The holding force of a grinder's spring-loaded centre is set by screwing the spring's rear seat in or out of a cap. Its bore is 29 mm deep from the outer end and threaded M20x1 to 1.5 mm short of the floor, where a 19 mm core remains around a 17 mm hole; the seat must travel 22 mm without its threaded body leaving the cap, while the spring, at 2.3 N/mm, pushes it outwards with up to 120 N through a washer of 16 mm diameter with an 8.4 mm hole. An 8 mm draw rod runs through the middle and stands at least 29 mm out of the cap, so the seat has to be turned over the rod and let the moving quill breathe along it without drawing in abrasive dust; 150 are needed yearly.

Of the bore's 29 mm, 22 mm are travel, which leaves 7 mm for the body. Its front 2 mm are turned down to 18.5 mm, so that it passes the unthreaded end and reaches the floor. The other 5 mm carry the thread. One turn changes the force by 2.3 N, and the full travel by 22 × 2.3 = 51 N.

The rod blocks any slot or socket in the middle, so I put a 12 mm hexagon, 4 mm high, on the outer end for a deep socket spanner. It is 13.9 mm over its corners, which leaves 2.5 mm all round for the socket's wall in the 19 mm core.

The through hole is 9.5 mm. That gives the rod 0.75 mm of air all round and keeps 1.25 mm of wall at the hexagon's flats. A recess in the front, 13 mm wide and 3 mm deep, takes a felt ring that filters this air; the spring's washer shuts it in.

It is turned and threaded from free-cutting bar, the hexagon milled, then blackened.

The model, in FreeCAD:

```python
"""Adjuster."""

import math

import FreeCAD as App
import Part
from FreeCAD import Vector

ADJUST_D = 20
ADJUST_L = 7
ADJUST_BORE = 9.5
ADJUST_NOSE, ADJUST_HEX, ADJUST_FELT = (18.5, 2), (12, 4), (13, 3)
X = Vector(1, 0, 0)


def holes(body, places, face, *steps):
    """Stepped holes, each step (diameter, depth), into the face that looks along `face`."""
    for place in places:
        for d, depth in steps:
            body = body.cut(Part.makeCylinder(d / 2, depth, place, face * -1))
    return body


def turned(*profile):
    """A body of revolution about x, from its (x, diameter) corners."""
    points = [Vector(profile[0][0], 0, 0)]
    points += [Vector(x, d / 2, 0) for x, d in profile]
    points += [Vector(profile[-1][0], 0, 0), points[0]]
    return Part.Face(Part.makePolygon(points)).revolve(Vector(0, 0, 0), X, 360)


(nose_d, nose_l), (flats, height) = ADJUST_NOSE, ADJUST_HEX
edge = (ADJUST_D - nose_d) / 2
body = turned(
    (-ADJUST_L, nose_d),
    (-ADJUST_L + edge, ADJUST_D),
    (-nose_l, ADJUST_D),
    (-nose_l, nose_d),
    (0, nose_d),
)

corner_r = flats / 2 / math.cos(math.radians(30))
corners = [
    Vector(-ADJUST_L, corner_r * math.cos(math.radians(a)), corner_r * math.sin(math.radians(a)))
    for a in range(0, 360, 60)
]
hexagon = Part.Face(Part.makePolygon(corners + corners[:1])).extrude(X * -height)

adjuster = body.fuse(hexagon).removeSplitter()
adjuster = holes(adjuster, [Vector(0, 0, 0)], X, ADJUST_FELT, (ADJUST_BORE, ADJUST_L + height))

result = adjuster
Part.show(result)
```
